Four M6 screws hold a prosthetic socket to the metal plate below it. Between that plate and a metal disc inside the socket lie two plastics: a nylon base, 21.76 mm thick at the screws, and a polypropylene floor, nominally 5.3 mm. Plastic creeps under steady pressure, and the screws would work loose.

Wanted, one round each screw:

- a path that carries the screw's force from metal to metal, yet leaves the two plastics lightly squeezed so that the socket can't rattle;
- strength for a screw force of 8 kN;
- fit for floors whose thickness varies from leg to leg;
- holes in both plastics will be made to suit, up to 11 mm.

Yearly need: 1,200.

A plain metal tube round each screw is enough. The length matters most. The plastics measure 21.76 + 5.3 = 27.06 mm together, and the sleeve is 27 mm long. The screws therefore squeeze the plastics by 0.06 mm before the metal seats, and from then on the sleeve takes the force.

Since formed floors vary, sleeves are parted off on the lathe in sets of four, each set to its own leg's measured thickness. A stock length would leave some sockets loose and others resting on plastic.

The bore is 6.6 mm, the normal clearance for M6. With a 10 mm outside the section is 44 mm², so 8 kN gives about 180 MPa. Aluminium 7075-T6 carries that with ample margin, is light, and turns quickly from drawn bar.

The part in CadQuery (millimetres):

```python
"""Floor sleeve."""

import cadquery as cq

CLEAR = {3: 3.4, 4: 4.3, 5: 5.5, 6: 6.6, 8: 8.4}
PLATE_SUNK = 1
ANCHOR_Z = 28
SLEEVE_D = 10

outside = SLEEVE_D
inside = CLEAR[6]
length = ANCHOR_Z - PLATE_SUNK

result = cq.Workplane("XY").circle(outside / 2).circle(inside / 2).extrude(length)
```
